We need the piece that carries a robot's control box on the end of its steel beam. The box weighs about 20 kg, with its centre 100 mm out from its rear wall.

Measure x from that wall toward the beam, y from the beam's middle, and z from its underside. The beam is a 150 mm square tube, welded steel. Its end is cut at a slant: it starts at x = 20 on top and x = 280 at the bottom.

The box takes four M6 screws at y = ±45, z = 90 and 130. While they go in, it hangs by two 5 mm wide hooks at y = ±60. Their throats are 6.4 mm, reach 12 mm down, and rest on an edge at z = 145. An M5 earth screw must be reachable from the side at negative y, at x = 30, z = 100. Indoor use, 400 a year.

The slanted beam end offers no square face for the box, so the bracket has to reach back to the beam's sides. I make it a U from 6 mm S235, laser-cut, bent twice at an 8 mm inner radius and welded on. As drawn it is 150 mm wide inside, which leaves no play on the tube, and a rolled tube of this size may be more than 1 mm over. Before it is made, the inside must be widened to 152 mm; clamps then draw the legs against the tube for welding.

The legs reach x = 165. At the lower edge, z = 75, the tube's side begins at x = 150, which leaves 15 mm of overlap; at the upper edge it is about 136 mm, and most of the weld lies there.

Six millimetres fits the hooks' throats with 0.4 mm of play and gives the M6 threads six turns, so no nuts are needed behind the web. The box's moment is 20 x 9.81 x 0.1 = 20 N m. Over screw rows 40 mm apart that is 490 N on two screws. The earth thread sits in one leg, in the same welded steel as the beam.

The model, in CadQuery:

```python
"""Box bracket.

x = 0 is the box's rear wall; z = 0 is the bracket's lower edge, 75 mm above the beam's underside.
BRACKET_REACH counts from that wall too; the other positions count from the robot's origin, where the wall lies at x = -470 and the beam's underside at z = 470.
"""

import cadquery as cq

BEAM = 150
BOX_X = -470
BRACKET_T, BRACKET_REACH, BRACKET_Z = 6, 165, (545, 615)
BOX_BOLTS_Y = (-45, 45)
BOX_BOLTS_Z = (560, 600)
BEAM_EARTH = (-440, 570)
BEND_RADIUS = 8  # inner

height = BRACKET_Z[1] - BRACKET_Z[0]


def block(x, width, radius):
    """A block from x to the bracket's reach, with its rear upright edges rounded."""
    return (
        cq.Workplane("XY", origin=(x, 0, 0))
        .box(BRACKET_REACH - x, width, height, centered=(False, True, False))
        .edges("|Z and <X")
        .fillet(radius)
    )


bracket = block(0, BEAM + 2 * BRACKET_T, BEND_RADIUS + BRACKET_T).cut(block(BRACKET_T, BEAM, BEND_RADIUS))

box_bolts = (
    cq.Workplane("YZ")
    .pushPoints([(y, z - BRACKET_Z[0]) for y in BOX_BOLTS_Y for z in BOX_BOLTS_Z])
    .circle(6 / 2)
    .extrude(BRACKET_T)
)
beam_earth = (
    cq.Workplane("XZ", origin=(0, -BEAM / 2, 0))
    .center(BEAM_EARTH[0] - BOX_X, BEAM_EARTH[1] - BRACKET_Z[0])
    .circle(5 / 2)
    .extrude(BRACKET_T)
)

result = bracket.cut(box_bolts).cut(beam_earth)
```
